All the cooling air of an indoor machine, about 0.65 m³/s, enters through this removable cover at the lower part of one end; it should pass at no more than 8 m/s, and a 12 mm finger must not get in. The end is 800 mm wide, and the next cover starts 625 mm above the floor. From the end's centre line, two 8 mm pins with collars at 78 mm stand 300 mm to each side and 17 mm in from the skin, and the posts that it closes against lie 25 mm in. Two bought quarter-turn latches, with a 22.5 mm cut-out flattened to 20.2 mm and a 35 mm cam, catch a rail whose lower edge is at 590 mm. The yearly need is 400.

At 8 m/s, 0.65 m³/s needs 0.081 m² of open area. Slots 10 mm wide keep the finger out, and 92 of them, each 110 mm long with round ends, give 0.099 m². The air then passes at 6.6 m/s.

They stand in four columns of 23. Bars of 8 mm remain between the rows and 20 mm between the columns, and the field stays clear of the latches and the bottom flange. A laser cuts the slots along with the outline, so they need no tool.

The cover is 2 mm DC01 sheet with four folded flanges, powder-coated. It is 800 wide, 544 high and 25 deep, which brings its edge to the posts and leaves 3 mm below the next cover. Holes of 9 mm in the bottom flange drop over the pins. The latches sit at 572 mm, so their cams reach 17 mm behind the rail.

CAD program (CadQuery, mm):

```python
"""Intake panel."""

import cadquery as cq

W = 800
SKIN_T = 2
BASE_H = 75
DEPTH = 25
GAP = 3
LOW_Z = BASE_H + GAP
SPLIT_Z = 622
LATCH_DROP = 50
LATCH_END = 268
PIN_IN, PIN_END = 17, 100  # locator pins, from a panel's face and sides
SLOTS, SLOT, SLOT_PITCH, SLOT_Z = (4, 23), (110, 10), (130, 18), 315  # intake slots, too narrow for a finger


def folded(t, across, along, depth):
    """A sheet under z = 0 with a flange folded down at each end of x; the inside radius is t."""
    length = along - 4 * t
    outer = (
        cq.Workplane("XY", origin=(0, 0, -depth))
        .box(across, length, depth, centered=(True, True, False))
        .edges("|Y and >Z")
        .fillet(2 * t)
    )
    inner = (
        cq.Workplane("XY", origin=(0, 0, -depth))
        .box(across - 2 * t, length, depth - t, centered=(True, True, False))
        .edges("|Y and >Z")
        .fillet(t)
    )
    flanges = (
        cq.Workplane("XY", origin=(0, 0, -depth))
        .rarray(across - t, 1, 2, 1)
        .box(t, along - 2 * t - 0.4, depth - 2 * t, centered=(True, True, False))
    )
    return outer.cut(inner).union(flanges)


def pan(t, length, width, depth):
    """A sheet under z = 0 with four flanges folded down, corner to corner."""
    ends = folded(t, length, width, depth)
    sides = folded(t, width, length, depth).rotate((0, 0, 0), (0, 0, 1), 90)
    return ends.union(sides)


def pins(width):
    return [(PIN_END - width / 2, PIN_IN), (width / 2 - PIN_END, PIN_IN)]


def panel(width, top, latch):
    """A lift-off panel: it stands on two pins and is held by two latches."""
    sheet = (
        pan(SKIN_T, width, top - LOW_Z, DEPTH)
        .rotate((0, 0, 0), (1, 0, 0), 90)
        .translate((0, 0, (LOW_Z + top) / 2))
    )
    pin_holes = cq.Workplane("XY", origin=(0, 0, LOW_Z)).pushPoints(pins(width)).circle(9 / 2).extrude(SKIN_T)

    # standard cut-out of a quarter-turn latch
    latches = [(-latch, top - LATCH_DROP), (latch, top - LATCH_DROP)]
    cutouts = (
        cq.Workplane("XZ")
        .pushPoints(latches)
        .circle(22.5 / 2)
        .extrude(-SKIN_T)
        .intersect(cq.Workplane("XZ").pushPoints(latches).rect(20.2, 23).extrude(-SKIN_T))
    )
    return sheet.cut(pin_holes).cut(cutouts)


slots = (
    cq.Workplane("XZ", origin=(0, 0, SLOT_Z))
    .rarray(*SLOT_PITCH, *SLOTS)
    .slot2D(*SLOT)
    .extrude(-SKIN_T)
)

result = panel(W, SPLIT_Z, LATCH_END).cut(slots)
```
